Design the sleeve that carries a worm's thrust bearings and shifts the worm endwise to reset its play. Zero is the casting's face round the mouth; plus is inward; millimetres.

The casting has an M50 × 1.5 thread, 16 deep, then a 47 H6 bore from 19 to 56. Two taper bearings, 13.25 wide with 40 × 11 cups, stand back to back with their outer ends at 15.5 and 50. They pass on 2.8 kN either way. The shaft ends at 3.5, and a 42 × 7 press-in cap must close the sleeve beyond it. A 12 thick lock ring on the same thread tightens against the face.

Travel is 1 outward and 4 inward, in steps of about 0.13. One gearbox gives access only at the outer end, under a cover at −14. The other gives it only through a slot in the bore's side, from 28.5 to 40.5. The bearings need oil from the bath, which must not reach the thread. Two per table, 600 a year.

The sleeve screws into the casting, so turning it moves the worm. Twelve 5 mm tommy holes divide the 1.5 mm pitch into steps of 0.125 mm. They sit at 32.75 mm and stay within the side slot over the whole travel. For the other gearbox, a 6 × 3 mm slot across the outer end takes a spanner.

The 8 mm between the bearing cups is a solid rib that takes thrust both ways. The tommy holes pass through it with 1.5 mm left on each side. In the gearbox with the side slot they also let oil in between the bearings. In the other the bore covers them, but the bath stands above the sleeve, and its oil comes in through the inner bearing.

The O-ring groove is centred at 22.5 mm. At every setting it stays between the start of the plain bore and the side slot, so the oil is kept from the thread. The inner end is at 51 mm, which leaves 1 mm at full inward travel. The cap's seat is deep enough for the cap to lie below the spanner slot.

It is turned from C45. Both bearing seats and the 47 mm outside are ground in one holding, so that the worm runs true in the casting.

CAD program (FreeCAD, mm):

```python
"""Bearing case. Sets the backlash in place: with the lock ring eased, it is turned by its end slots behind the worm cover, or by a tommy bar through the slot in the bore's side.
The worm's thread thins inward by 0.032 a millimetre, so that from hole to hole takes up 0.004; it can go 1 outward and 4 inward, for 0.13 of wear.
Z points inward from the middle of the worm's thread; the casting's face round the mouth is at -101."""

import FreeCAD as App
import Part
from FreeCAD import Vector
from math import cos, radians, sin


def polar(r, angle, z=0):
    return Vector(r * cos(radians(angle)), r * sin(radians(angle)), z)


SPIGOT_PLAY = 0.04
STATIC_GROOVE = 1.95
GROOVE_WIDTH = 3.15
EDGE = 0.5
CASE_D = 47
CASE_THREAD = 50
CASE_ROOM = 70
CASE_END = -113
CAP_D = 42
CAP_SEAT = -102
CASE_SLOT = (6, 3)
WORM_SHOULDER = -51
TAPER_WIDTH = 13.25
RIB = 8
NUT_AT, RIB_AT = WORM_SHOULDER - 2 * TAPER_WIDTH - RIB, WORM_SHOULDER - TAPER_WIDTH - RIB / 2
OUTSIDE = (CASE_END, (CASE_THREAD, -90), (CASE_D - SPIGOT_PLAY / 2, -50))
INSIDE = (CASE_END, (CAP_D, CAP_SEAT), (41, NUT_AT), (40, RIB_AT - RIB / 2), (34, RIB_AT + RIB / 2), (40, -50))
GROOVE_AT = -78.5


def corners(steps):
    z, points = steps[0], []
    for d, end in steps[1:]:
        points += [Vector(d / 2, 0, z), Vector(d / 2, 0, end)]
        z = end
    return points


def section(outside, inside):
    """Half section of a turned piece, with a chamfer at each outer corner."""
    square, points = corners(outside) + corners(inside)[::-1], []
    for a, b, c in zip(square[-1:] + square, square, square[1:] + square[:1]):
        outer = (b - a).cross(c - b).y < 0 and min((b - a).Length, (c - b).Length) > EDGE
        points += [b + (p - b).normalize() * EDGE for p in (a, c)] if outer else [b]
    return Part.Face(Part.makePolygon(points + points[:1]))


case = section(OUTSIDE, INSIDE).revolve(Vector(0, 0, 0), Vector(0, 0, 1), 360)

groove_base = Vector(0, 0, GROOVE_AT - GROOVE_WIDTH / 2)
groove = Part.makeCylinder(CASE_THREAD / 2, GROOVE_WIDTH, groove_base).cut(
    Part.makeCylinder(CASE_D / 2 - STATIC_GROOVE, GROOVE_WIDTH, groove_base))
case = case.cut(groove)

slot = Part.makeBox(CASE_ROOM, CASE_SLOT[0], 2 * CASE_SLOT[1],
                    Vector(-CASE_ROOM / 2, -CASE_SLOT[0] / 2, CASE_END - CASE_SLOT[1]))
case = case.cut(slot)

tommy_holes = [Part.makeCylinder(5 / 2, 7.5, polar(CASE_D / 2, a, RIB_AT), polar(-1, a)) for a in range(0, 360, 30)]  # where the slot in the bore's side meets them, they also oil the bearings
for hole in tommy_holes:
    case = case.cut(hole)

result = case.removeSplitter()
Part.show(result)
```
